- Rain lid over a field robot's deck. 12 a year.
- Datum: robot's middle, x to the tail; deck surface z = 0.
- Lower edge: meets a foam seal near z -74, on an octagon about 1,025 x 675. The flat top may start 47 inside the body's sides: the lidar's housing stands that near the front.
- M4 to deck: (-300, -20 and 160, ±272), (±448, ±170).
- Units bolted through it. M4: (-413 and -329, ±62), (-26 and 88, -195 and 85), (205, -179), (427, 21). M6: (225 and 385, -246 and 88). M8: (-193 and -109, ±84), (-400, -238), (150, 200).
- Lift motor, which hangs through lid and deck: x -189 to -117, y ±30. Its opening: x -192 to -115, y ±33.
- Cable holes, each with a rubber grommet through lid and deck, with the hole's diameter: (-365, 0) 30; (-128, -116) 29; (28, 0) 28; (447, -79) 22; (-372, -238), (178, 200), (-104, 108) 9.
- Stop button, 22: (0, 212).
- Head lamp in front: a 350 x 30 light bar in a closed channel, 414 x 50, sealed to the wall's inner face round a 400 x 40 window; light strips along both sides.

The lid must shed water and leave a flat seat for everything bolted through it. I fold it from one blank of 2 mm 5052, which bends without cracking and needs no coating to survive rain. At twelve a year a press brake suits it.

- Each of the eight flanks has two bends: a bevel at 35°, 32 long, then a wall at 75°, 60 long. Together they drop 32 sin 35° + 60 sin 75° = 76 mm from the lid's upper face to the seal.
- The corner seams are left as narrow gaps and filled with sealant after coating.
- The top lies flat on the deck, so bolted units clamp through it without bending it. One unit reaches past the flat: the arm's stand, on the M6 screws, has a corner at (460, -268) that hangs 26 mm out over the bevel. Its nearest screw, at (385, -246), is 42 mm inside the flat, so it still clamps on flat sheet.
- The front wall has the lamp's window. Each side wall has three slots: 250 x 11 in the middle and 190 x 4 on either side.

The flanks' long edges are broken by 0.3 mm, because hands lift the cover there.

CAD program (build123d, mm):

```python
"""Top cover."""

import math
from types import SimpleNamespace as Sizes
from build123d import *

HALF_LENGTH, HALF_WIDTH, CORNER_CUT = 515, 340, 100
SKIN, SKIN_RADIUS = 2, 3
EDGE_BREAK = 0.3  # on the cut edges of sheets and plates that a hand meets
COVER_INSET, BEVEL_ANGLE, BEVEL_LENGTH, WALL_ANGLE, WALL_LENGTH, SEAM = 44, 35, 32, 75, 60, 0.2
LAMP_V = 28
LENS_V = 42
LIGHT_SLOTS = ((0, 250, 11), (-250, 190, 4), (250, 190, 4))
EAR = 12
PORT_D = 22
COLUMN_X = -159
FOOT_SCREW_X, FOOT_SCREW_Y = (-34, 50), (-84, 84)
FOOT_SCREWS = [(x, y) for x in FOOT_SCREW_X for y in FOOT_SCREW_Y]
MAST_X = -395
MAST_SCREWS = [(x, y) for x in (-18, 66) for y in (-62, 62)]
ANTENNAS = [(-400, -238), (150, 200)]
CONSOLE = Sizes(x=-42, y=-55, l=218, half=160, low=34, high=94, knee=148, crest=176, boss=14)
CONSOLE_SCREWS = [(x, y) for x in (16, 130) for y in (-140, 140)]
ROUTER_AT = (70, 55)
STAND_NEAR = -268
STAND_FAR = 110
STAND_SCREWS = [(x, y) for x in (225, 385) for y in (STAND_NEAR + 22, STAND_FAR - 22)]
ARM_CONTROLLER = Sizes(at=(316, -79), l=210, w=290, h=108)
STOP_AT = (0, 212)  # the stop button
COVER_SCREWS = [(x, s * 272) for x in (-300, -20, 160) for s in (-1, 1)] + [(s * 448, y) for s in (-1, 1) for y in (-170, 170)]
DECK_WAYS = [(MAST_X + 30, 0, 30), (-128, -116, 29), (CONSOLE.x + ROUTER_AT[0], CONSOLE.y + ROUTER_AT[1], 28), *[(x + 28, y, 9) for x, y in ANTENNAS], (447, -79, 22), (-104, 108, 9)]  # cable holes
CLEAR = {3: 3.4, 4: 4.5, 5: 5.5, 6: 6.6, 8: 9}
Z = Vector(0, 0, 1)
CUT, HANGING = Mode.SUBTRACT, (Align.CENTER, Align.CENTER, Align.MAX)


def polar(r, angle):
    return r * math.cos(math.radians(angle)), r * math.sin(math.radians(angle))


def tan(angle):
    return math.tan(math.radians(angle))


def facing(normal, points):
    """Places on a face: z points out of it."""
    return [Plane(origin=p, z_dir=normal).location for p in points]


def level(points, z, normal=Z):
    return facing(normal, [(x, y, z) for x, y in points])


def rectangle(x0, x1, y0, y1, r=0):
    return [(x0, y0, r), (x1, y0, r), (x1, y1, r), (x0, y1, r)]


def mirrored(half):
    """A symmetric outline from its half at positive first coordinates."""
    return half + [(-p[0], *p[1:]) for p in reversed(half)]


def outline(plane, corners):
    """A sketch through corners (u, v) or (u, v, radius)."""
    with BuildSketch(plane) as sketch:
        Polygon(*[c[:2] for c in corners], align=None)
        for c in corners:
            if len(c) > 2 and c[2]:
                fillet(sketch.vertices().sort_by_distance((c[0], c[1], 0))[0], c[2])
    return sketch.sketch


def slab(plane, corners, thick, mode=Mode.ADD):
    extrude(outline(plane, corners), thick, dir=plane.z_dir, mode=mode)


def flat(z=0):
    return Plane.XY.offset(z)


def drilled(places, d, depth):
    with Locations(*places):
        Cylinder(d / 2, depth, align=HANGING, mode=CUT)


def slots(plane, points, length, width, depth, angle=0):
    with BuildSketch(plane) as sketch:
        with Locations(*points):
            SlotOverall(length, width, rotation=angle)
    extrude(sketch.sketch, depth, dir=plane.z_dir, mode=CUT)


def break_edges(sheet, t, size, where=lambda edge: True, holes=False):
    """Chamfers the cut edges on both faces of a flat or bent sheet, and on request those of its round holes. Without a size it stays as the laser leaves it."""
    crosses = lambda edge: abs(edge.length - t) < 1e-3
    if size:
        cuts = {edge for face in sheet.faces() if any(map(crosses, face.edges())) for edge in face.edges()}
        chamfer([edge for edge in sheet.edges() if edge in cuts and where(edge) and not crosses(edge) and (holes or not edge.is_closed)], size)


def bent(edge, angle, t, r):
    """The plane of a sheet beyond a bend that starts on the x axis of edge; the sheet lies between z = 0 and t."""
    centre = t + r if angle > 0 else -r
    return Plane(edge.location * Pos(0, 0, centre) * Rot(angle, 0, 0) * Pos(0, 0, -centre))


def bend(edge, half, angle, t, r):
    """Adds that bend, half wide to each side, and gives the plane beyond it."""
    hinge = Axis(edge.from_local_coords((0, 0, t + r if angle > 0 else -r)), edge.x_dir * math.copysign(1, angle))
    revolve(outline(Plane(edge.origin, edge.x_dir, -edge.y_dir), rectangle(-half, half, 0, t)), hinge, abs(angle))
    return bent(edge, angle, t, r)


def onward(plane, length):
    return Plane(plane.location * Pos(0, length, 0))


def octagon(inset, r=0):
    l, w, c = HALF_LENGTH - inset, HALF_WIDTH - inset, CORNER_CUT - inset * (2 - math.sqrt(2))
    return mirrored([(l - c, -w, r), (l, c - w, r), (l, w - c, r), (l - c, w, r)])


def side(angle):
    """The plane on the body's face that looks that way (x along, y up, z outward), and half the face's length."""
    if angle % 90:
        middle = Vector(math.copysign(HALF_LENGTH - CORNER_CUT / 2, polar(1, angle)[0]), math.copysign(HALF_WIDTH - CORNER_CUT / 2, polar(1, angle)[1]))
        half = CORNER_CUT / math.sqrt(2)
    else:
        middle = Vector(*polar(HALF_WIDTH if angle % 180 else HALF_LENGTH, angle))
        half = (HALF_LENGTH if angle % 180 else HALF_WIDTH) - CORNER_CUT
    normal = Vector(*polar(1, angle))
    return Plane(middle, Z.cross(normal), normal), half


def deck_threads():
    """What is screwed to the deck, by thread."""
    return {4: COVER_SCREWS + [(MAST_X + x, y) for x, y in MAST_SCREWS] + [(CONSOLE.x + x, CONSOLE.y + y) for x, y in CONSOLE_SCREWS]
            + [(ARM_CONTROLLER.at[0] + u, ARM_CONTROLLER.at[1] + v) for u, v in controller_ears()],
            6: STAND_SCREWS}


def controller_ears():
    return [(s * (ARM_CONTROLLER.l + EAR) / 2, s * 100) for s in (-1, 1)]


def deck_openings(t):
    slab(flat(), rectangle(COLUMN_X - 33, COLUMN_X + 44, -33, 33, 4), t, CUT)
    for x, y, d in DECK_WAYS:
        drilled(level([(x, y)], t), d, t)
    drilled(level([(COLUMN_X + x, y) for x, y in FOOT_SCREWS] + ANTENNAS, t), CLEAR[8], t)


def cover_planes(angle):
    """Inner faces of one flank of the top cover: the edge of its top, its bevel, and its wall; and the lengths of the last two."""
    first, second = ((SKIN_RADIUS + SKIN) * tan(a / 2) for a in (BEVEL_ANGLE, WALL_ANGLE - BEVEL_ANGLE))
    face = side(angle)[0]
    top = Plane(face.origin - face.z_dir * (COVER_INSET + first), -face.x_dir, Z)
    bevel = bent(top, -BEVEL_ANGLE, SKIN, SKIN_RADIUS)
    wall = bent(onward(bevel, BEVEL_LENGTH - first - second), BEVEL_ANGLE - WALL_ANGLE, SKIN, SKIN_RADIUS)
    return top, bevel, wall, BEVEL_LENGTH - first - second, WALL_LENGTH - second


broken = EDGE_BREAK

# Folded from one blank. Its eight corner seams are filled with sealant after coating, and drawn open
with BuildPart() as cover:
    slab(flat(), octagon(COVER_INSET + (SKIN_RADIUS + SKIN) * tan(BEVEL_ANGLE / 2)), SKIN)
    for angle in range(0, 360, 45):
        face, half = side(angle)
        top, bevel, wall, bevel_length, wall_length = cover_planes(angle)
        width = lambda plane: half + (plane.origin - face.origin).dot(face.z_dir) * tan(22.5) - SEAM
        for edge, turn, flank, length in ((top, -BEVEL_ANGLE, bevel, bevel_length), (onward(bevel, bevel_length), BEVEL_ANGLE - WALL_ANGLE, wall, wall_length)):
            bend(edge, width(edge), turn, SKIN, SKIN_RADIUS)
            slab(flank, mirrored([(width(edge), 0), (width(onward(flank, length)), length)]), SKIN)
        if angle == 180:
            slab(wall, rectangle(-200, 200, LAMP_V - 20, LAMP_V + 20, 3), SKIN, CUT)
        if angle in (90, 270):
            for u, length, height in LIGHT_SLOTS:
                slots(wall, [(u, LENS_V)], length, height, SKIN)
    deck_openings(SKIN)
    drilled(level([STOP_AT], SKIN), PORT_D + 0.4, SKIN)
    for m, points in deck_threads().items():
        drilled(level(points, SKIN), CLEAR[m], SKIN)
    break_edges(cover, SKIN, broken, lambda edge: edge.length > 10 * SKIN and edge.center().Z < 0)  # the straight edges of its flanks

result = cover.part
```
